Each end of a robot's travel beam needs a plate that joins it to a leg. The beam is a closed steel box, 300 × 300 mm with a 16 mm wall. It is stress relieved in a furnace once everything has been joined to it.

All positions are from the beam's centre line, looking at its end. The leg offers a flat face, 20 mm thick, with six M16 threads at ±182 mm sideways and at heights −120, 0 and +120. Two 16 mm dowels sit at (−182, −60) and (+182, +60). Up to 200 mm above and below the centre line, the leg's face reaches 220 mm to the back and at least 270 mm to the front.

The robot can stand right beside the leg. The joint then takes 15 kN down and 9.7 kN m of twist about the beam. Plan for 80 plates a year.

Twist is the main load, so the screws belong well outside the box. The plate is 420 × 340 mm: it stands out 60 mm at each side of the beam, which leaves room for screw heads and the weld, and 20 mm above and below.

It is laser cut from 20 mm S235, which welds readily to the beam, and drilled with six 17.5 mm holes. The outermost screws sit 218 mm from the centre and see about 8 kN each from twist, plus 2.5 kN of weight.

The two dowel holes are reamed together with the leg. If the screws ever slipped, the dowels alone would carry up to 33 kN each from twist and weight: about 160 MPa of shear in the pin and 100 MPa of bearing in the plate.

A 30 mm hole in the middle lets hot air out of the closed beam in the furnace.

The model, in FreeCAD:

```python
"""End plate. x runs to the back and y up; the beam's centre line passes through (730, 1525)."""

import FreeCAD as App
import Part
from FreeCAD import Vector

CLEARANCE = {3: 3.4, 4: 4.5, 5: 5.5, 6: 6.6, 8: 9, 10: 11, 12: 13.5, 16: 17.5, 20: 22}


def row_of(count, pitch, middle=0.0):
    return [middle + (k - (count - 1) / 2) * pitch for k in range(count)]


BEAM_X = 730
BEAM_Z = 1525
PLATE = 20
END_PLATE = (420, 340)
END_BOLTS = [(x, z) for x in row_of(2, 364, BEAM_X) for z in row_of(3, 120, BEAM_Z)]
END_DOWELS = [(END_BOLTS[0][0], BEAM_Z - 60), (END_BOLTS[-1][0], BEAM_Z + 60)]  # reamed through with the leg


def drill(d, at):
    return [Part.makeCylinder(d / 2, PLATE + 2, Vector(x, z, -1)) for x, z in at]


plate = Part.makeBox(*END_PLATE, PLATE, Vector(BEAM_X - END_PLATE[0] / 2, BEAM_Z - END_PLATE[1] / 2, 0))
plate = plate.makeFillet(20, [e for e in plate.Edges if abs(e.BoundBox.ZLength - PLATE) < 0.01])

holes = drill(30, [(BEAM_X, BEAM_Z)])  # vent
holes += drill(CLEARANCE[16], END_BOLTS)
holes += drill(16, END_DOWELS)
plate = plate.cut(holes)

result = plate
Part.show(result)
```
